This part connects an exoskeleton's sole to its ankle pivot. It has to turn with the foot, stop at the ends of its travel, and yield sideways when the wearer sways.

From the pivot axis, y up:
- Pivot ring 19.95 mm; friction spacers 42 mm across press on both faces with 1,000 N.
- Travel: 20 degrees toes up, 30 down. From 16 mm above the pivot, and beyond a radius of 22.5 mm, the ankle block has two cheeks that let a 12 mm wide stop swing 25 degrees to each side of upright.
- Sole: three M5 screws at y = -98, 17.5 mm apart; the outer two stand in 7 mm spigots.
- Sideways flexing of 3 degrees each way, at every step.
- 61 N m on the end stop, when all the weight is on the toes.
- Use is indoors, but shoes bring in some damp. 100 a year.

One flat part does all three jobs, so it is cut by laser from 2.5 mm spring steel 301, which also stands damp. The 20 mm pivot hole is reamed.

Below the pivot the plate is 50 mm wide, with a slot of 15 × 50 mm that leaves two legs of 17.5 mm. They bend sideways easily. Over their 35 mm straight length, 3 degrees gives 193,000 × 2.5 × 0.052 / (2 × 35) = 360 MPa, rather more than the true stress, as the plate also bends above and below them. It reverses at every step, so fatigue sets the limit: full-hard 301 with smooth edges stands about 500 MPa each way, with raw laser-cut edges much less. So the sheet is ordered full hard, and after cutting, the edges of the legs and the slot are smoothed lengthwise with fine abrasive until no cutting marks are left. Fore and aft the legs stay stiff: 61 N m over their 32.5 mm spacing is 1,877 N each, or 43 MPa.

A 12 mm tongue reaches 29 mm above the pivot and stops flat on the cheeks. It leans 5 degrees, which turns the even swing into 20 up and 30 down. At 61 N m it presses with about 2,450 N, and its root sees about 190 MPa.

The outer screw holes are 7.1 mm, so the spigots take the moment and the screws only clamp.

The model, in build123d:

```python
"""Spring plate. Pivots at the ankle and bends sideways. x rearward."""

import math
from contextlib import contextmanager
from build123d import *

ANKLE_RANGE = (-30, 20)
CLEARANCE = {3: 3.4, 4: 4.5, 5: 5.5, 6: 6.6, 8: 9}
PIVOT_D = 20
FLEX_HEAD, TONGUE, SPIGOT = 42, (12, 29), (7, 2.2)
FLEX_W, FLEX_T, FLEX_L, FLEX_SLOT, FLEX_SCREWS = 50, 2.5, 110, (15, 37, 87), [(x, -98) for x in (-17.5, 0, 17.5)]
CUT = Mode.SUBTRACT


@contextmanager
def prism(start, end, mode=Mode.ADD, plane=Plane.XY):
    """A sketch, extruded between two heights."""
    with BuildSketch(plane.offset(start)) as sketch:
        yield sketch
    extrude(sketch.sketch, amount=end - start, dir=plane.z_dir, mode=mode)


def panel(x0, x1, y0, y1, radius=0, mode=Mode.ADD):
    with Locations(((x0 + x1) / 2, (y0 + y1) / 2)):
        size = abs(x1 - x0), abs(y1 - y0)
        if radius == "round":
            SlotOverall(max(size), min(size), rotation=90 * (size[1] > size[0]), mode=mode)
        elif radius:
            RectangleRounded(*size, radius, mode=mode)
        else:
            Rectangle(*size, mode=mode)


def discs(points, d, mode=Mode.ADD):
    with Locations(*points):
        Circle(d / 2, mode=mode)


def both_sides(points):
    return [*points, *[(-x, y) for x, y in reversed(points)]]


def round_corners(points, radius):
    fillet([vertices().sort_by_distance(p)[0] for p in points], radius)


ANKLE_MIDDLE = sum(ANKLE_RANGE) / 2

tongue, root = Rot(0, 0, ANKLE_MIDDLE), math.sqrt(FLEX_HEAD ** 2 - TONGUE[0] ** 2) / 2
with BuildPart() as plate:
    with prism(-FLEX_T, 0):
        Circle(FLEX_HEAD / 2)
        panel(-FLEX_W / 2, FLEX_W / 2, -FLEX_L, 0)
        round_corners(both_sides([(FLEX_W / 2, -FLEX_L)]), 4)
        round_corners(both_sides([(FLEX_W / 2, 0)]), 3)
        with Locations(tongue):
            panel(-TONGUE[0] / 2, TONGUE[0] / 2, 0, TONGUE[1], 1)
        round_corners([(tongue * Pos(x, y)).position for x, y in both_sides([(TONGUE[0] / 2, root)])], 1.5)
        panel(-FLEX_SLOT[0] / 2, FLEX_SLOT[0] / 2, -FLEX_SLOT[1], -FLEX_SLOT[2], "round", CUT)
        Circle(PIVOT_D / 2, mode=CUT)
        discs(FLEX_SCREWS, CLEARANCE[5], CUT)
        discs(FLEX_SCREWS[::2], SPIGOT[0] + 0.1, CUT)

result = plate.part
```
